A micro servo needs an arm that turns its output into the push and pull of a steering link. It fits a steel shaft with a 25-tooth spline, 5.9 mm across and 4.4 mm long, chamfered at the end to 5.0 mm and tapped M3 for a centre screw with a 5.6 mm head. The link is fixed through a 3 mm hole 20 mm from the shaft's axis, with a second hole at 16 mm for a shorter throw, and pulls with up to 29.5 N in either direction. The arm must have no play on the spline, come off for service, and stand water and mud. Its hub should keep clear of the housing, which ends 4.5 mm below the shaft's tip; 30,000 are wanted each year.

Play on the spline would add to the steering's slack, so the hub is slit and clamped. A 0.8 mm slit runs through two lugs, and an M2 screw 6.5 mm from the axis draws them together. The M3 screw then only holds the arm down, its head in a 1.2 mm counterbore.

The arm is milled from 6061-T6 and anodised, for low mass and resistance to water. The spline is broached 3.6 mm deep into a 5.4 mm pilot bore that runs 0.3 mm deeper, to make room for the broach's end. The shaft's tip meets the pilot's floor at 3.9 mm, which keeps the hub 0.6 mm above the housing.

Outside the 6 mm high hub the lever is relieved from below to 4.2 mm. There 29.5 N x 15 mm gives 443 N mm, or about 13 MPa across a width of 6.9 mm. The end widens to 6.4 mm round the holes.

CAD program (build123d, mm):

```python
"""Arm."""

import math
from collections import namedtuple
from build123d import *

THINNING = 0.04
Gear = namedtuple("Gear", "module teeth shift tip thinning angle", defaults=(THINNING, 20))


def root_d(gear):
    return gear.module * (gear.teeth - 2.5 + 2 * gear.shift)


SPLINE = Gear(0.22, 25, 0.6, 5.9, angle=30)  # 25-tooth servo spline, 5.9 across
THREAD_D = 3.0
ARM_HOLES, ARM_TIP_R, ARM_ROOT_W, ARM_NECK_X, ARM_NECK_W = (16.0, 20.0), 3.2, 7.6, 14.0, 5.6
ARM_HUB_D, ARM_H, ARM_LOW, ARM_STEP_X, ARM_BLEND_R = 9.6, 6.0, 1.8, 5.0, 3.0
LUG_END, LUG_W, SLIT_W, CLAMP_X, ARM_CHAMFER = 8.6, 6.4, 0.8, 6.5, 0.3
ARM_BORE_D, ARM_BORE_DEPTH = 6.0, 1.2
ARM_PILOT_D, ARM_PILOT_DEPTH, ARM_SPLINE_DEPTH, ARM_CENTRE_HOLE = 5.4, 3.9, 3.6, 3.2
CLAMP_D = 2.0
CLAMP_HOLE = 2.2
CLAMP_Z = ARM_H / 2
UP = (Align.CENTER, Align.CENTER, Align.MIN)


def polar(radius, degrees):
    return (radius * math.cos(math.radians(degrees)), radius * math.sin(math.radians(degrees)))


def flank(gear):
    """Radius and half angle of a tooth at its root, and at the foot, middle and tip of its involute."""
    pitch, angle = gear.module * gear.teeth / 2, math.radians(gear.angle)
    base, root = pitch * math.cos(angle), root_d(gear) / 2
    half = (math.pi / 2 + 2 * gear.shift * math.tan(angle) - gear.thinning) / gear.teeth + math.tan(angle) - angle
    foot = max(base, root)
    radii = (foot, (foot + gear.tip / 2) / 2, gear.tip / 2)
    curve = [(r, math.degrees(half - math.tan(math.acos(base / r)) + math.acos(base / r))) for r in radii]
    return [(root, curve[0][1]), *curve]


def star(count, side_points):
    """A broach's corners: the (radius, half angle) points of one flank, mirrored and repeated round the axis."""
    return [polar(r, k * 360 / count + side * half) for k in range(count) for side in (-1, 1) for r, half in side_points[::-side]]


def arm_spline_corners():
    root, foot, middle, tip = flank(SPLINE._replace(tip=SPLINE.tip + 0.06, thinning=-0.1))
    return star(SPLINE.teeth, [foot, tip])


def arm_outline():
    """Lever toward +x, clamp lugs toward -x."""
    side = [(0, ARM_ROOT_W / 2), (ARM_NECK_X, ARM_NECK_W / 2), (ARM_HOLES[0], ARM_TIP_R), (ARM_HOLES[1], ARM_TIP_R)]
    with BuildSketch() as outline:
        Polygon(*[(x, -y) for x, y in side], *side[::-1], align=None)
        with Locations((ARM_HOLES[1], 0)):
            Circle(ARM_TIP_R)
        Circle(ARM_HUB_D / 2)
        Rectangle(LUG_END, LUG_W, align=(Align.MAX, Align.CENTER))
        fillet(outline.vertices().filter_by_position(Axis.X, -ARM_HUB_D / 2, ARM_HOLES[0] + 1), ARM_BLEND_R)
    return outline.sketch


with BuildPart() as arm:
    extrude(arm_outline(), amount=ARM_H)
    with Locations((ARM_STEP_X, 0)):
        Box(ARM_HOLES[-1], 2 * ARM_HUB_D, ARM_LOW, align=(Align.MIN, Align.CENTER, Align.MIN), mode=Mode.SUBTRACT)
    with Locations((0, 0, ARM_H)):
        CounterBoreHole(ARM_CENTRE_HOLE / 2, ARM_BORE_D / 2, ARM_BORE_DEPTH)
    chamfer(arm.edges().group_by(Axis.Z)[-1], ARM_CHAMFER)
    with Locations(*[(x, 0, ARM_H) for x in ARM_HOLES]):
        Hole(THREAD_D / 2)
    Cylinder(ARM_PILOT_D / 2, ARM_PILOT_DEPTH, align=UP, mode=Mode.SUBTRACT)
    with BuildSketch():
        Polygon(*arm_spline_corners(), align=None)
    extrude(amount=ARM_SPLINE_DEPTH, mode=Mode.SUBTRACT)
    Box(LUG_END, SLIT_W, ARM_H, align=(Align.MAX, Align.CENTER, Align.MIN), mode=Mode.SUBTRACT)
    with BuildSketch(Plane.YZ):  # the slit's edges are chamfered like the others
        mouth = SLIT_W / 2 + ARM_CHAMFER
        Polygon((-mouth, ARM_H), (0, ARM_H - mouth), (mouth, ARM_H), align=None)
    extrude(amount=-LUG_END, mode=Mode.SUBTRACT)
    for d, side in ((CLAMP_D, 1), (CLAMP_HOLE, -1)):
        with BuildSketch(Plane.XZ), Locations((-CLAMP_X, CLAMP_Z)):
            Circle(d / 2)
        extrude(amount=-side * ARM_HUB_D, mode=Mode.SUBTRACT)

result = arm.part
```
